Where a quadcopter's leg meets its skid we need a joint, two per aircraft and 4,000 a year. The two tube axes cross at right angles; take the crossing as datum.

The skid is a 10 mm tube that runs straight through. The leg is a 16 mm tube whose end stops 13 mm above the datum. Foam sleeves start 19 mm to either side on the skid, and the ground is 9.5 mm below the skid's axis, with the leg leaning 24 degrees. A landing pushes up with 30 N, perhaps all on one foam sleeve 67 mm from the datum. Neither tube may turn or slide, and no holes may be drilled in them. Expect wet grass and grit. A broken tube should be replaceable with ordinary hand tools.

With no holes allowed in the tubes, the joint must grip them. One slit in the plane of both axes opens both seats, so a single moulding in PA6-GF30 does the work of two clamps.

Three M2.5 screws cross the slit: two beside the leg, 25.5 mm up, and one 9 mm up, just over the skid. Hexagon pockets there take that screw's head or nut.

The leg, once in, keeps the slit from closing far. The skid's seat is therefore 9.95 mm, 0.05 mm under the tube, and springs over it before the leg goes in. The leg's seat is 16.1 mm and closes on its tube.

The cross-piece is 37 mm long, 0.5 mm short of the foam at each end, to hold the skid against 30 x 67 = 2,010 N mm. At 14 mm across it stays 2.5 mm off the ground. Two pockets under the leg keep the walls even for moulding.

CAD program (CadQuery, mm):

```python
"""Tee. The skid runs along y through the origin, the leg up z. One slit opens both seats, and three screws draw it shut."""

from math import cos, radians, tan
import cadquery as cq

TUBE_D = 16
SEAT_PLAY = 0.1  # in slit seats before clamping
SEAT_D = TUBE_D + SEAT_PLAY
DRAFT = 0.6
LEAD = 0.4
LONG_LEAD = 0.8
CLEAR = {2.5: 2.8, 3: 3.2}
LOCK_NUT = {2.5: (5, 2, 2.75), 3: (5.5, 2.4, 4)}  # ISO 10511: across flats, hexagon, over all
NUT_PLAY = 0.2  # in hexagon pockets
SKID_D = 10
TEE_D, TEE_H, TEE_FLOOR, TEE_CROSS_D, TEE_CROSS_L, TEE_SLIT_W = 20, 30, 13, 14, 37, 1
TEE_GRIP = 0.05  # the slit seat is this much smaller than the skid and springs over it, since the leg keeps the slit from closing far
PINCH_D = 6.5
PINCH_OUT = 13
PINCH_HALF = 4.2
TEE_EAR_Z, TEE_SCREW_Z = 25.5, 9
TEE_CORE, TEE_CORE_Y, TEE_CORE_Z = (7, 2.6), 4.6, 7  # two pockets under the leg keep the wall even
SLOPE = tan(radians(DRAFT))
TEE_EARS = [(PINCH_OUT, TEE_EAR_Z), (-PINCH_OUT, TEE_EAR_Z)]


def tee_leg_seat(reach=TEE_H + 1):
    """The leg's seat with its lead-in, the pockets under it, and the slit, which runs down into the skid's seat."""
    r, slit = SEAT_D / 2, TEE_SLIT_W / 2
    bore = (
        cq.Workplane("XZ")
        .polyline([(0, TEE_FLOOR), (r, TEE_FLOOR), (r, TEE_H - LONG_LEAD), (r + LONG_LEAD, TEE_H), (r + LONG_LEAD, reach), (0, reach)])
        .close()
        .revolve(360, (0, 0, 0), (0, 1, 0))
    )
    core = cq.Sketch().rarray(1, 2 * TEE_CORE_Y, 1, 2).rect(*TEE_CORE).reset().vertices().fillet(2 * LEAD)
    pockets = (
        cq.Workplane("XY", origin=(0, 0, TEE_FLOOR))
        .placeSketch(core)
        .extrude(TEE_CORE_Z - TEE_FLOOR, taper=DRAFT)
    )
    gap = (
        cq.Workplane("XZ")
        .polyline([(-slit, 0), (slit, 0), (slit + SLOPE * reach, reach), (-slit - SLOPE * reach, reach)])
        .close()
        .extrude(TEE_CROSS_L / 2 + 1, both=True)
    )
    return bore.union(pockets).union(gap)


def tee_skid_seat(reach=TEE_CROSS_L):
    """The skid's seat, with a lead-in at each end."""
    r, end = (SKID_D - TEE_GRIP) / 2, TEE_CROSS_L / 2
    half = [(0, reach), (r + LEAD, reach), (r + LEAD, end), (r, end - LEAD)]
    return (
        cq.Workplane("XY")
        .polyline([(x, -y) for x, y in half] + half[::-1])
        .close()
        .revolve(360, (0, 0, 0), (0, 1, 0))
    )


tee = (
    cq.Workplane("XZ")
    .polyline([(0, 0), (TEE_CROSS_D / 2 - 0.2, 0), (TEE_D / 2, TEE_FLOOR), (TEE_D / 2, TEE_H), (0, TEE_H)])
    .close()
    .revolve(360, (0, 0, 0), (0, 1, 0))
)
tee = tee.union(cq.Workplane("XZ").circle(TEE_CROSS_D / 2).extrude(TEE_CROSS_L / 2, both=True))
pocket_mouth = LOCK_NUT[2.5][0] + NUT_PLAY + SLOPE * TEE_D  # across flats
for side in (1, -1):
    ear = (
        cq.Workplane("YZ")
        .center(0, TEE_EAR_Z)
        .slot2D(2 * PINCH_OUT + PINCH_D, PINCH_D)
        .extrude(side * PINCH_HALF, taper=2 * DRAFT)
    )
    # either pocket takes the middle screw's head or its nut
    pocket = (
        cq.Workplane("YZ", origin=(side * (PINCH_HALF + TEE_D / 2), 0, TEE_SCREW_Z))
        .polygon(6, pocket_mouth / cos(radians(30)))
        .extrude(-side * TEE_D / 2, taper=DRAFT)
    )
    tee = tee.union(ear).cut(pocket)
tee = tee.cut(tee_leg_seat()).cut(tee_skid_seat())
screws = (
    cq.Workplane("YZ")
    .pushPoints([*TEE_EARS, (0, TEE_SCREW_Z)])
    .circle(CLEAR[2.5] / 2)
    .extrude(TEE_D, both=True)
)
tee = tee.cut(screws)

result = tee
```
